People in a corridor should see from the side what a delivery cart is doing. Each flank has a circle of blue LEDs, and this part turns them into one even, glowing ring.

Heights count from the flat land on the side cover where the ring is bonded; radii count from the centre. The land is bounded outside by a wall at radius 201, which slopes out to radius 209 at a height of 10. Inside, a removable disc of radius 186.5 fills the middle, from height 8 to 11. The LED strip is 6 wide and 3 high, draws 6 W, and is stuck to the land at radius 193.5, shining outward. Its lead goes through the land beneath it.

Single LEDs should not show. The ring is wiped daily and brushed by passing trolleys. 600 a year.

Opal acrylic scatters the light and lets enough through. A flat ring with one groove can be routed from sheet, so it needs no mould at 600 a year.

The outside diameter is 400 mm, 1 mm clear of the wall all round. The inside is 374 mm, which leaves 0.5 mm to the disc so that the disc still comes out. That makes a band 13 mm wide.

A groove in the back, 7 mm wide and 4 mm deep, takes the strip with 0.5 mm at each side and 1 mm above. It leaves a 3 mm lip on each side as the bonding face, and the two lips close the LEDs in against wiping water.

The ring is 12 mm thick, so 8 mm of opal lies over the strip to blend the single LEDs. Its face stands 1 mm above the disc and 2 mm above the arch, so the light also shows at a shallow angle.

The model, in CadQuery:

```python
"""Light ring. Opal acrylic; the LED strip lies in the groove in its back and shines out through it."""

import cadquery as cq

RING_R = 200
RING_WIDTH = 13
RING_T = 12
LED_R = RING_R - RING_WIDTH / 2
LED_GROOVE = (7, 4)


def ring(outer, inner, height):
    return cq.Workplane("XY").circle(outer / 2).circle(inner / 2).extrude(height)


def led_band(width, height):
    return ring(2 * LED_R + width, 2 * LED_R - width, height)


light = ring(2 * RING_R, 2 * (RING_R - RING_WIDTH), RING_T).cut(led_band(*LED_GROOVE))

result = light
```
